Please design the top plate of a small tracked classroom robot, 4,000 a year. x runs back from the drive axle, y from the centre line, in mm.

- Six M3 posts below: (-30, ±42.3), (70, ±39.5), (172, ±44).
- Servo, dropped in from above: body 22.8 x 12.2 centred at (1.8, 0), M2 ear screws at x = -12.1 and 15.7. Its three-wire lead, 4 wide, leaves the front end below the ears.
- M3 for lamp boards: (-20.5, ±20), (-20.5, ±36). Receiver and buzzer: (8.5, ±34.5), (24.5, ±34.5); these boards reach y = ±55.
- M3 controller posts: (52.5, -19.8), (100.8, -19.8), (67.7, 31.7), (95.7, 31.7).
- Battery box 43 x 90 across, centred at (139, 0), M3 at y = ±25.
- Leads with plugs 12.7 wide come up at (33, 0).

The tracks' inner edges are at y = ±58. Keep it under 250 long. Children bolt on 300 g and may lean with 100 N.

Everything here is a hole in a flat plate, so it is lasered from acrylic with no tool to pay for.

The leaning hand sets the thickness. Between posts 100 mm apart it gives 2,500 N mm, and beside the lead hole 62 mm of width is left. At 3 mm that is 27 MPa, against about 70 for acrylic; 2 mm would see 61.

The plate runs from x = -43 to 178. It is 111 mm wide at the sensors and the battery box, 2.5 mm clear of each track, and 88 mm at the waist. M3 holes are 3.4 mm. The lead hole is 20 mm, so the widest plug passes.

The servo's window is 23.2 x 12.7 mm, with a notch 1.6 deep and 4.6 wide for the lead. That notch just breaks into the front ear's screw hole, so this screw has sheet on three sides only. Five spare holes of 4 to 7 mm take the children's add-ons.

The part in FreeCAD (millimetres):

```python
"""Upper deck."""

import FreeCAD as App
import Part
from FreeCAD import Vector
import math

SIDES = (-1, 1)  # left, right
M2_HOLE = 2.2
M3_HOLE = 3.4
DECK_T = 3
LOWER_Z = 16
POST_L = 40
UPPER_Z = LOWER_Z + POST_L + DECK_T
DECK_CORNERS = ((-43, 42.5, 8), (0, 55.5, 12), (16, 55.5, 6), (24, 44, 4), (108, 44, 4), (116, 55.5, 6), (138, 55.5, 12), (178, 46.5, 3))  # x, y, radius
POSTS = [(x, side * y) for x, y in ((-30, 42.3), (70, 39.5), (172, 44)) for side in SIDES]
CABLE_HOLE, CABLE_HOLE_D = (33, 0), 20
SPARE_HOLES = ((-36, 0, 5.5), (-2.5, -44, 7), (-2.5, 44, 7), (37, -36, 4), (37, 36, 4))  # x, y, diameter
SERVO_X = -3.5
SERVO_L = 22.8
SERVO_W = 12.2
SERVO_NOSE = 6.1
EAR_PITCH = 27.8
SERVO_MIDDLE = SERVO_L / 2 - SERVO_NOSE
SERVO_SCREWS = [(SERVO_X + SERVO_MIDDLE + side * EAR_PITCH / 2, 0) for side in SIDES]
SERVO_WINDOW, LEAD_NOTCH = (SERVO_L + 0.4, SERVO_W + 0.5), (1.6, 4.6)  # the notch lets the lead down through the deck
BOARD_SPACER = 2
MODULE_HOLES = [(0, -8), (0, 8)]
LAMP_AT = (-20.5, 28)
RECEIVER_AT = (16.5, 34.5)
UNO_L = 68.6
UNO_REAR = 103.3
UNO_POST_L = 12
UNO_HOLES = [(14.5, 2.54), (14.5, 50.8), (66.04, 7.62), (66.04, 35.56)]
BOX_X = 139
BOX_SCREW_Y = 25


def rounded_polygon(points):
    """A face through points (x, y, radius), each corner rounded to its radius."""
    corners = [Vector(x, y, 0) for x, y, r in points]
    arcs = []
    for i, (x, y, r) in enumerate(points):
        corner = corners[i]
        back = (corners[i - 1] - corner).normalize()
        ahead = (corners[(i + 1) % len(corners)] - corner).normalize()
        middle = (back + ahead).normalize()
        half = back.getAngle(ahead) / 2
        tangent = r / math.tan(half)
        arcs.append((corner + back * tangent, corner + middle * (r / math.sin(half) - r), corner + ahead * tangent))
    edges = []
    for i, (start, mid, end) in enumerate(arcs):
        edges.append(Part.LineSegment(arcs[i - 1][2], start).toShape())
        edges.append(Part.Arc(start, mid, end).toShape())
    return Part.Face(Part.Wire(edges))


def symmetric_outline(corners):
    """A face through corners (x, y, radius) and their mirror images in y."""
    return rounded_polygon([(x, -y, r) for x, y, r in corners] + list(corners[::-1]))


def rounded_rectangle(x, y, length, width, radius):
    """A face centred on (x, y)."""
    signs = ((-1, -1), (1, -1), (1, 1), (-1, 1))
    return rounded_polygon([(x + i * length / 2, y + j * width / 2, radius) for i, j in signs])


def plan(places, points):
    """Where points of placed boards lie on a deck."""
    return [tuple(place.multVec(Vector(*point, 0)))[:2] for place in places for point in points]


def placed(x, y, z, angle=0):
    return App.Placement(Vector(x, y, z), App.Rotation(Vector(0, 0, 1), angle))


LAMPS = [placed(LAMP_AT[0], side * LAMP_AT[1], UPPER_Z + BOARD_SPACER) for side in SIDES]
RECEIVER, BUZZER = [placed(RECEIVER_AT[0], side * RECEIVER_AT[1], UPPER_Z + BOARD_SPACER, -90 * side) for side in SIDES]
MODULES = [*LAMPS, RECEIVER, BUZZER]
CONTROLLER = placed(UNO_REAR, -UNO_L / 2, UPPER_Z + UNO_POST_L, 90)

up = Vector(0, 0, DECK_T)
deck = symmetric_outline(DECK_CORNERS).extrude(up)

# SG90 window, the notch for its lead, and ear holes
window_x = SERVO_X + SERVO_MIDDLE
window = rounded_rectangle(window_x, 0, *SERVO_WINDOW, 0.5).extrude(up)
notch = rounded_rectangle(window_x - SERVO_WINDOW[0] / 2, 0, 2 * LEAD_NOTCH[0], LEAD_NOTCH[1], 0.6).extrude(up)
deck = deck.cut(window).cut(notch)

screws = [*POSTS, *plan(MODULES, MODULE_HOLES), *plan([CONTROLLER], UNO_HOLES), (BOX_X, -BOX_SCREW_Y), (BOX_X, BOX_SCREW_Y)]
holes = [(x, y, M3_HOLE) for x, y in screws]
holes += [(x, y, M2_HOLE) for x, y in SERVO_SCREWS]
holes += [(*CABLE_HOLE, CABLE_HOLE_D), *SPARE_HOLES]
deck = deck.cut([Part.makeCylinder(d / 2, DECK_T, Vector(x, y, 0)) for x, y, d in holes])

result = deck
Part.show(result)
```
